The head of a teaching robot is a light white shell over the servo that turns it. It needs a face with a mouth, and ears. 1,000 a year; it gets knocked in falls.

Datum: the neck axis, z up from the deck, y backward.
- Servo: a case x ±10, y −10 to 30, z 7.5 to 45.5, with a 5 mm stub on the axis up to z 49.5. Four M2 threads, 5 mm deep, in its top at (±7.5, 13.5) and (±7.5, 28). Screws come from above.
- Leads run down both sides of the case, under a tie that reaches x ±13.1, and leave below.
- The head turns 90° each way over the flat deck. Loops stand beside the deck at x ±51.5, up to z 12.5.
- A separate glued visor fills an opening in the face, ahead of y −13.8. Its top is at z 45.8, and it is widest, ±16, at z 41 to 43. The lower edge is an arc through (±12.8, 33.2) and (0, 31).

Facets, ears and a mouth in one light white piece call for moulded ABS, and 1,000 a year can carry the tool. The shell draws off upward with 0.6° of draft. The face and the two ears can't come out that way, so three slides form them.

Walls are 1.8 mm, and the face is 2.7 mm because it holds the visor. The sides stand 15.5 mm from the axis at the rim, which leaves room inside for the leads and their tie.

Each ear is two raised rings, 1 mm wide at the root, on the plain 1.8 mm wall. Solid ears of the same height would be 3.6 mm thick in the middle with the wall behind them, twice the wall, and likely to show sink marks. The rings have 2° of draft toward their slides.

Four posts reach down from the roof to the servo's top at z 45.5. M2 × 12 screws pass through 7.5 mm of shell and bite 4.5 mm into the case, two diameters and more. Ribs tie the rear posts to the wall.

The rim stays 5 mm above the deck, so the head turns freely and its leads get out. The mouth is three grooves, 0.6 mm deep.

The model, in FreeCAD:

```python
"""Head shell."""

import FreeCAD as App
import Part
from FreeCAD import Vector
import math

M2_FINE = 2.2
IDLE_FACE = -20
HORN_FACE = 25.5


def pairs(*points):
    return [(x, side * y) for x, y in points for side in (-1, 1)]


IDLE_HOLES = pairs((13.5, 7.5), (28, 7.5))
HEAD_PLAN = [(7.2, -23), (15.5, -15.8), (15.5, 26.6), (11.3, 33)]
HEAD_BOTTOM, HEAD_TOP, HEAD_WALL, HEAD_DRAFT = 5, 53, 1.8, 0.6
FACE_WALL = 2.7  # the three facets of the face, which hold the visor and end in the chin
CROWN_D, CROWN_H = 21, 6
HEAD_POST_D, HEAD_FILLET = 4.2, 0.6
CHIN = [(-16.5, HEAD_BOTTOM), (-23, 14.5)]
NAPE = [(20, HEAD_BOTTOM), (33, 24.5)]
EAR_AT, EAR_RINGS = (-0.5, 36.3), [(10.8, 1.1), (6.2, 1.8)]  # radius, height
EAR_RING_W, EAR_DRAFT = 1, 2  # little more than half the wall, against sink marks; draft toward the slides
VISOR, VISOR_LOW = [(12.8, 33.2), (16, 41), (16, 43), (13.2, 45.8)], 31  # one side of the window, and the middle of the arc that is its lower edge
VISOR_BACK = -13.8
MOUTH, MOUTH_W, MOUTH_PITCH, MOUTH_DEPTH = [(0, 28.3), (7, 25.7), (14, 29.4)], 1.3, 3.75, 0.6


def outline(corners, place=App.Placement()):
    """Draws a closed wire in the placed XY plane; a corner with a third number is rounded to that radius."""
    points = [Vector(c[0], c[1], 0) for c in corners]
    count = len(points)
    bends = []
    for i, corner in enumerate(corners):
        point = points[i]
        if len(corner) == 3:
            radius = corner[2]
            back = (points[i - 1] - point).normalize()
            ahead = (points[(i + 1) % count] - point).normalize()
            half = back.getAngle(ahead) / 2
            reach = radius / math.tan(half)
            middle = point + (back + ahead).normalize() * (radius / math.sin(half) - radius)
            bends.append((point + back * reach, middle, point + ahead * reach))
        else:
            bends.append((point,))
    edges = []
    for i, bend in enumerate(bends):
        if len(bend) == 3:
            edges.append(Part.Arc(*bend).toShape())
        edges.append(Part.LineSegment(bend[-1], bends[(i + 1) % count][0]).toShape())
    wire = Part.Wire(edges)
    wire.Placement = place
    return wire


def mirrored(*half):
    """The corners of an outline that is symmetric about x = 0, from those of its right half."""
    return [*half, *[(-c[0], *c[1:]) for c in reversed(half) if c[0]]]


def across(y):
    """The plane at y on which an outline has the coordinates x and z."""
    return App.Placement(Vector(0, y, 0), App.Rotation(Vector(1, 0, 0), 90))


def along(x):
    """The plane at x on which an outline has the coordinates y and z."""
    return App.Placement(Vector(x, 0, 0), App.Rotation(Vector(1, 1, 1), 120))


def inset(corners, walls):
    """The corners of a counterclockwise polygon with each side moved inward by its wall."""
    normals = []
    for i, (x, y) in enumerate(corners):
        x2, y2 = corners[(i + 1) % len(corners)]
        length = math.hypot(x2 - x, y2 - y)
        normals.append(((y - y2) / length, (x2 - x) / length))
    moved = []
    for i, (x, y) in enumerate(corners):
        (ax, ay), (bx, by) = normals[i - 1], normals[i]
        a, b = walls[i - 1], walls[i]
        det = ax * by - ay * bx
        moved.append((x + (a * by - b * ay) / det, y + (b * ax - a * bx) / det))
    return moved


def tapered(corners, z, height, taper, radius=0):
    """A drafted prism that stands on z, its upright edges rounded to the radius at the foot."""
    shrink = height * math.tan(math.radians(taper))
    foot, top = corners, inset(corners, [shrink] * len(corners))
    if radius:
        foot = [(x, y, radius) for x, y in foot]
        top = [(x, y, radius - shrink) for x, y in top]
    return Part.makeLoft([
        outline(foot, App.Placement(Vector(0, 0, z), App.Rotation())),
        outline(top, App.Placement(Vector(0, 0, z + height), App.Rotation())),
    ], True, True)


def crown(radius, z):
    return Part.makeCone(radius, radius - CROWN_H * math.tan(math.radians(1)), CROWN_H, Vector(0, 0, z))


def head_block(depth):
    """The faceted body of the head, so far inside its skin."""
    plan = mirrored(*HEAD_PLAN)
    block = tapered(inset(plan, [depth] * len(plan)), HEAD_BOTTOM, HEAD_TOP - HEAD_BOTTOM - depth, HEAD_DRAFT)
    rim = [e for e in block.Edges if e.BoundBox.ZMin > HEAD_TOP - depth - 0.1]
    return block.makeFillet(max(2 - depth, 0.6), rim)


def head_room():
    """What the core forms: the room for the servo, less the four screw posts."""
    seat, ceiling, r = HORN_FACE - IDLE_FACE, HEAD_TOP - HEAD_WALL, HEAD_POST_D / 2
    profile = outline([(0, seat), (r, seat), (r + 0.1, ceiling, HEAD_FILLET), (r + 1, ceiling), (r + 1, HEAD_TOP), (0, HEAD_TOP)], across(0))
    post = Part.Face(profile).revolve(Vector(0, 0, 0), Vector(0, 0, 1), 360)
    walls = [FACE_WALL] + [HEAD_WALL] * 5 + [FACE_WALL] * 2
    plan = inset(mirrored(*HEAD_PLAN), walls)
    room = tapered(plan, HEAD_BOTTOM, ceiling - HEAD_BOTTOM, HEAD_DRAFT, 2 * HEAD_FILLET)
    room = room.fuse(crown(CROWN_D / 2 - HEAD_WALL, ceiling)).removeSplitter()
    level = [e for e in room.Edges if e.BoundBox.ZMin > ceiling - 0.1 and e.BoundBox.ZLength < 0.1]
    room = room.makeFillet(HEAD_FILLET, level)
    for x, y in IDLE_HOLES:
        room = room.cut(post.translated(Vector(y, x, 0)))
    for x, y in IDLE_HOLES[2:]:  # ribs from the rear posts to the wall
        rib = [(y - 1.3, x), (y + 1.3, x), (y + 1.3, x + HEAD_POST_D), (y - 1.3, x + HEAD_POST_D)]
        room = room.cut(tapered(rib, seat, HEAD_TOP - seat, -1))
    return room.removeSplitter()


def head_window():
    """The opening for the visor."""
    rim = [Vector(x, VISOR_BACK, z) for x, z in mirrored(*VISOR)]
    edges = [Part.LineSegment(a, b).toShape() for a, b in zip(rim, rim[1:])]
    edges.append(Part.Arc(rim[-1], Vector(0, VISOR_BACK, VISOR_LOW), rim[0]).toShape())
    return Part.Face(Part.Wire(edges)).extrude(Vector(0, -12, 0))


def head_underside():
    """All that lies below the rim, which rises under chin and nape."""
    below = outline([(-60, -30), (-60, CHIN[1][1]), *CHIN[::-1], *NAPE, (70, NAPE[1][1]), (70, -30)], along(-50))
    return Part.Face(below).extrude(Vector(100, 0, 0))


side = HEAD_PLAN[1][0] - (EAR_AT[1] - HEAD_BOTTOM) * math.tan(math.radians(HEAD_DRAFT))

grooves = []
for k in range(3):
    top = [(x, z - k * MOUTH_PITCH) for x, z in MOUTH]
    groove = outline(mirrored(*top, *[(x, z - MOUTH_W) for x, z in reversed(top)]), across(0))
    grooves.append(Part.Face(groove).extrude(Vector(0, -30, 0)))
mouth = Part.makeCompound(grooves).cut(head_block(MOUTH_DEPTH))

rings = []  # they start 0.5 inside the skin
for radius, height in EAR_RINGS:
    middle, lean = radius - EAR_RING_W / 2, math.tan(math.radians(EAR_DRAFT))
    root, top = EAR_RING_W / 2 + 0.5 * lean, EAR_RING_W / 2 - height * lean
    ring = outline([(middle - root, -0.5), (middle + root, -0.5), (middle + top, height, 0.3), (middle - top, height, 0.3)], across(0))
    rings.append(Part.Face(ring).revolve(Vector(0, 0, 0), Vector(0, 0, 1), 360))
ear = Part.makeCompound(rings)

head = head_block(0).fuse(crown(CROWN_D / 2, HEAD_TOP)).removeSplitter()
head = head.makeFillet(1, [e for e in head.Edges if e.BoundBox.ZMin > HEAD_TOP + CROWN_H - 0.1])
head = head.makeFillet(HEAD_FILLET, [e for e in head.Edges if isinstance(e.Curve, Part.Circle) and abs(e.CenterOfMass.z - HEAD_TOP) < 0.01])
for s in (-1, 1):
    plate = outline([(-10.5, 11.5, 1), (16, 11.5, 3), (22, 20, 3), (22, 45.7, 1.5), (13.8, 45.7, 1), (13.8, 22, 12), (-10.5, 22, 1)], along(s * (side - 0.5)))  # raised jaw plate
    head = head.fuse(Part.Face(plate).extrude(Vector(s * 1.3, 0, 0)))
    place = App.Placement(Vector(s * side, *EAR_AT), App.Rotation(Vector(0, 1, 0), s * 90))
    head = head.fuse(ear.transformed(place.toMatrix()))
head = head.removeSplitter()
for tool in (head_room(), head_underside(), head_window(), mouth):
    head = head.cut(tool)
for x, y in IDLE_HOLES:
    head = head.cut(Part.makeCone(M2_FINE / 2, M2_FINE / 2 + 10 * math.tan(math.radians(0.75)), 10, Vector(y, x, HORN_FACE - IDLE_FACE)))

result = head.removeSplitter()
Part.show(result)
```
